After final test each controller gets a small mark that shows it has passed. It goes on the left end wall of the black plastic case, where a fitter sees it before the module enters the cabinet.

The free field there is flat, 60 mm long and 17 mm high, between a recess and a ledge. Slots for the fixings lie beyond both ends and must stay open. This wall passes the door opening with 1.3 mm to spare, so the mark may add almost nothing to it.

It has to stay on and readable at -20 to 60 °C, and is put on by hand at the last station. Plan for 10,000 a year.

The mark must be thin, stick well to plastic and be quick to place. I use self-adhesive white polyester, 0.1 mm thick. That takes less than a tenth of the 1.3 mm beside the wall, and white shows up on black.

The shape is a disc of 12 mm. A round mark has no corner to lift when the module slides through the door, and it needs no aligning by the person who puts it on. In the 17 mm field it leaves 5 mm in all for placing by hand, and the field's length keeps it away from the slots at the ends.

A steel-rule die cuts each disc in one stroke. A circle this small is awkward to bend from rule and leaves a joint in the edge, so the die gets a ready-made round punch of 12 mm instead.

The part in build123d (millimetres):

```python
"""Inspection sticker."""

from build123d import *

LABEL_T = 0.1
STICKER_D = 12
ON_BASE = (Align.CENTER, Align.CENTER, Align.MIN)

with BuildPart() as sticker:
    Cylinder(STICKER_D / 2, LABEL_T, align=ON_BASE)

result = sticker.part
```
